- Supports the upper run of a short roller chain between two wheels of a pallet shuttle, and takes up its slack as it wears.
- Chain: 9.525 pitch, rollers 6.35 across, 5.72 between inner plates, plates 8.26 high; up to 0.8 m/s, both directions.
- Seat: a flat 44 mm along the chain by 43.5 mm across, between two upright faces, with an M6 thread midway along the chain and 21.25 mm from one of the faces. Its screw has a button head, 10.5 across and 3.3 high.
- The undersides of the rollers pass 10.3 mm above the seat when the chain is new. The seat is the top of a first 1.5 mm of packing; more is added as the chain wears.
- In half the places the chain runs 9.25 mm to one side of the thread, in the others 9.25 mm to the other side.
- Dust, no regular oiling.
- 800 a year.

The chain should rub on something that needs no oil and doesn't wear the rollers, so I mill the shoe from acetal plate. A 5 mm pad, 44 × 42, fills the seat between its two upright faces, which keep it from turning on its single screw.

The rollers run on a rib 5.2 wide, which leaves about 0.25 mm to the plates on each side. Its crest is at 10.2 mm, just under a new chain. It follows a 60 mm radius and falls about 4 mm to each end, so rollers meet it gently in both directions. The chain's side plates stay about 4 mm above the pad. The screw's head reaches a little way under them, so it has to be the button head: a cap head, 6 mm high, would strike them.

The rib stands 9.25 mm off centre. Turned round, the same shoe serves the other chain position.

Acetal creeps under a tight screw. The hole is therefore 9 mm, with room for a metal sleeve that takes the clamping force.

The model, in build123d:

```python
"""Chain shoe. The chain's rollers run on its rib; turned round, it serves the other chain position. The seat's two upright faces keep it from turning. Origin on the seat, over the thread; x along the chain."""

import math
from build123d import *

FLANGE_D = 129
AXLE_Z = FLANGE_D / 2
CHAIN_PITCH = 9.525
CHAIN_ROLLER = 6.35
ROW_A = 11
ROW_B = 29.5
WHEEL_TEETH = 20
NOSE_W = 44
NOSE_TOP = 80
SHOE_W = 42
SHOE_T = 5
SHOE_R = 60
SHOE_RIB = 5.2
SHIM_T = 1.5
SHOE_Z, SHOE_SLEEVE_D = NOSE_TOP + SHIM_T, 9
Z = Vector(0, 0, 1)
UP, DOWN = (Align.CENTER, Align.CENTER, Align.MIN), (Align.CENTER, Align.CENTER, Align.MAX)
CUT = Mode.SUBTRACT


def at(x, y, z, out=Z):
    """A place whose z axis points out of the face."""
    return Location(Plane((x, y, z), z_dir=out))


def drill(places, d, depth):
    with Locations(*places):
        Cylinder(d / 2, depth, align=DOWN, mode=CUT)


def pitch_radius(teeth):
    return CHAIN_PITCH / (2 * math.sin(math.pi / teeth))


crest = math.floor(10 * (AXLE_Z + pitch_radius(WHEEL_TEETH) - CHAIN_ROLLER / 2 - SHOE_Z)) / 10
with BuildPart() as shoe:
    Box(NOSE_W, SHOE_W, SHOE_T, align=UP)
    with BuildSketch(Plane.XZ.offset((ROW_A - ROW_B) / 2)):
        with Locations((0, crest - SHOE_R)):
            Circle(SHOE_R)
        with Locations((0, SHOE_T)):
            Rectangle(NOSE_W, crest, align=(Align.CENTER, Align.MIN), mode=Mode.INTERSECT)
    extrude(amount=SHOE_RIB / 2, both=True)
    drill([at(0, 0, SHOE_T)], SHOE_SLEEVE_D, SHOE_T)

result = shoe.part
```
